A drawer in a country-style bedside table is opened by a metal ring. This part holds the ring and fixes it to the drawer front.

Datum: the drawer's front face and the axis of the hole through it.

- The front is wood, 16 mm thick, with a 4.5 mm hole.
- Behind it come a washer 1.2 mm thick, a lock washer 0.9 mm thick, and an M4 dome nut with 4.8 mm of thread.
- The ring is 3.5 mm wire, 33.5 mm across. Its two ends point at each other on a horizontal line, straight from 1 to 6.5 mm each side of the axis. It must hang by its weight and swing up freely.
- A fingertip has to get behind the hanging ring.
- Loads: 200 N straight out, 100 N down.
- Dark brass look, handled daily.
- 1,200 a year, with no money for a casting mould.

Without a mould, a round part turned from bar is the natural form. Free-cutting brass C360 suits turning, threading and cross-drilling. It is then darkened and lacquered.

The ring's ends need a straight bearing as long as they are, so the head is a 14 mm ball with a 4.2 mm cross hole, 0.7 mm larger than the wire. Its centre is 12 mm off the drawer, which leaves about 10 mm behind the hanging ring for a fingertip.

A domed base, also 14 mm across, spreads the load on the wood. With 100 N down at the ball, the post levers on the base's edge, and the stem pulls with 100 × 12 / 7 = 171 N. The straight 200 N pull is worse: 23 MPa on M4's 8.78 mm². The neck between base and ball is about 9 mm thick, with a 1 mm fillet.

The stem is 22.1 mm long: front, washers and 4 mm into the nut, so it doesn't bottom. Its 9 mm of thread begins inside the wood, so the nut can always be drawn tight.

CAD program (FreeCAD, mm):

```python
"""Pull post."""

import math

import FreeCAD as App
import Part
from FreeCAD import Vector

FRONT_T = 16
M4 = 4
M4_PITCH = 0.7
WASHER_T = 1.2
LOCK_T = 0.9
BALL_R, BALL_Z, BASE_LAND, NECK_R = 7, 12, 0.5, 1
STEM_L = FRONT_T + WASHER_T + LOCK_T + M4
CROSS_HOLE = 4.2


def post_profile():
    """Half of the section of a pull's domed base and ball: x is the radius, z the height above the drawer's face."""
    neck_z = (BASE_LAND + BALL_Z) / 2
    angle = math.asin((neck_z - BASE_LAND) / (BALL_R + NECK_R))
    neck_x = (BALL_R + NECK_R) * math.cos(angle)
    x, rise = BALL_R * math.cos(angle), BALL_R * math.sin(angle)
    dome_mid = Vector(BALL_R * math.cos(angle / 2), 0, BASE_LAND + BALL_R * math.sin(angle / 2))

    centre = Vector(0, 0, 0)
    rim = Vector(BALL_R, 0, 0)
    land_top = Vector(BALL_R, 0, BASE_LAND)
    dome_top = Vector(x, 0, BASE_LAND + rise)
    ball_bottom = Vector(x, 0, BALL_Z - rise)
    ball_top = Vector(0, 0, BALL_Z + BALL_R)
    curves = [
        Part.LineSegment(centre, rim),
        Part.LineSegment(rim, land_top),
        Part.Arc(land_top, dome_mid, dome_top),
        Part.Arc(dome_top, Vector(neck_x - NECK_R, 0, neck_z), ball_bottom),
        Part.Arc(ball_bottom, Vector(BALL_R, 0, BALL_Z), ball_top),
        Part.LineSegment(ball_top, centre),
    ]
    return Part.Face(Part.Wire([c.toShape() for c in curves]))


stem = Part.makeCylinder(M4 / 2, STEM_L, Vector(0, 0, -STEM_L))
stem = stem.makeChamfer(M4_PITCH, [e for e in stem.Edges if e.BoundBox.ZMax < -STEM_L / 2])
cross_hole = [
    Part.makeCylinder(CROSS_HOLE / 2, 1.5 * BALL_R, Vector(0, 0, BALL_Z), Vector(side, 0, 0))
    for side in (1, -1)
]
post = post_profile().revolve(Vector(0, 0, 0), Vector(0, 0, 1), 360).fuse(stem).cut(cross_hole)

result = post
Part.show(result)
```
